- Places an optical encoder's detector board on the rear of a servo motor. Datum: the motor bracket's seat z = 0, shaft axis; heights run rearward.
- Aluminium bracket: recess 42 mm JS7, 2.2 mm deep at that size, with M2.5 threads on 17.5 mm radius at 120° and 240°.
- A disc hub, 11.3 mm across, spins at 4000 rpm on the axis from z = 0.5 rearward. Bearing dust and grease must be kept from the disc behind.
- Detector board: 1 mm thick, its underside at z = 4, placed at (9.4, ±7.8) within 0.03 mm and held at (11.3, ±10.5).
- Under it, 15 pins at x = 16.2, 1.27 mm apart, stand out 0.8 mm. Tracks lie from x = 8 to the pins, within 4.9 mm of the X axis. All copper keeps 1 mm from the base.
- A lamp holder is screwed on at 18.5 mm radius, at 60°, 180° and 300°.
- Up to 85 °C; 20,000 a year.

The sensor has to stay over its tracks as the motor warms, so the base is aluminium like the bracket, and grows with it. It is turned from 6061-T6 bar to 41.97 mm and 4 mm thick, and both faces are held parallel.

Its 11.8 mm bore leaves 0.25 mm round the spinning hub over more than 3 mm of length. That narrow gap keeps out dust and grease without touching.

Two 2 mm dowel holes place the board, and two M2 threads beside them only clamp it. A hollow 2 mm deep is milled under the pins and tracks: 2 - 0.8 leaves 1.2 mm below the pins. Only bare laminate rests on the metal. The hollow's two corners nearest the bore are milled to a 1 mm radius, which keeps copper at (8, ±4.9) 1 mm from the base: rounded at 1.6 mm, they would leave it only 0.75 mm.

Three M2.5 threads take the lamp holder's screws, and two 2.9 mm clearance holes pass the screws into the bracket.

The part in CadQuery (millimetres):

```python
"""Encoder base. Its face on the bracket's seat is z = 0 and its rear face z = -4: heights rearward are negative here.

Only bare laminate lies on it: the encoder's circuit stands 1 mm clear of the motor's frame.
"""

import math
import cadquery as cq

LEAD_IN = 0.3
SLIP = 0.03  # play of a spigot, on its diameter
CLEAR = {2.5: 2.9, 3: 3.4}  # clearance hole of each screw
BASE_D, BASE_T, BASE_BORE = 42, 4, 11.8  # its bore and the disc's hub form a gap seal against dust and grease
BASE_SCREW_R = 17.5
BASE_SCREW_ANGLES = (120, 240)
POST_R = 18.5
POST_ANGLES = (60, 180, 300)
DETECTOR_SCREWS = [(11.3, 10.5), (11.3, -10.5)]
DOWELS = [(9.4, 7.8), (9.4, -7.8)]
DOWEL_D = 2
HOLLOW_X, HOLLOW_W, HOLLOW_SLOT, HOLLOW_H, HOLLOW_R = 7, 11.8, 3.4, 2, 1  # in the base, under all the copper on the detector board's underside; rounder corners would come within 1 mm of it
STACKER_X = 16.2
STACKER_PITCH = 1.27


def polar(r, angle):
    return r * math.cos(math.radians(angle)), r * math.sin(math.radians(angle))


BASE_SCREWS, POSTS = [polar(BASE_SCREW_R, a) for a in BASE_SCREW_ANGLES], [polar(POST_R, a) for a in POST_ANGLES]
STACKER_NETS = ["VSENSOR", "PS_N", "NS_N", "PS_M", "NS_M", "PS_S", "NS_S", "NC_S", "PC_S", "NC_M", "PC_M", "NC_N", "PC_N", "LED", "GND"]
STACKER_WAYS = len(STACKER_NETS)


def hollow():
    length = STACKER_X + HOLLOW_R - HOLLOW_X
    slot = (
        cq.Workplane("XY", origin=(STACKER_X, 0, -BASE_T))
        .slot2D((STACKER_WAYS - 1) * STACKER_PITCH + HOLLOW_SLOT, HOLLOW_SLOT, 90)
        .extrude(HOLLOW_H)
    )
    return (
        cq.Workplane("XY", origin=(HOLLOW_X + length / 2, 0, -BASE_T))
        .rect(length, HOLLOW_W)
        .extrude(HOLLOW_H)
        .edges("|Z")
        .fillet(HOLLOW_R)
        .union(slot)
    )


base = (
    cq.Workplane("XY")
    .circle((BASE_D - SLIP) / 2)
    .extrude(-BASE_T)
    .edges("%CIRCLE")
    .chamfer(LEAD_IN)
    .faces(">Z")
    .workplane(origin=(0, 0, 0))
    .hole(BASE_BORE)
    .cut(hollow())
)
for places, d in ((BASE_SCREWS, CLEAR[2.5]), (POSTS, 2.5), (DETECTOR_SCREWS, 2), (DOWELS, DOWEL_D)):
    base = base.pushPoints(places).hole(d)

result = base
```
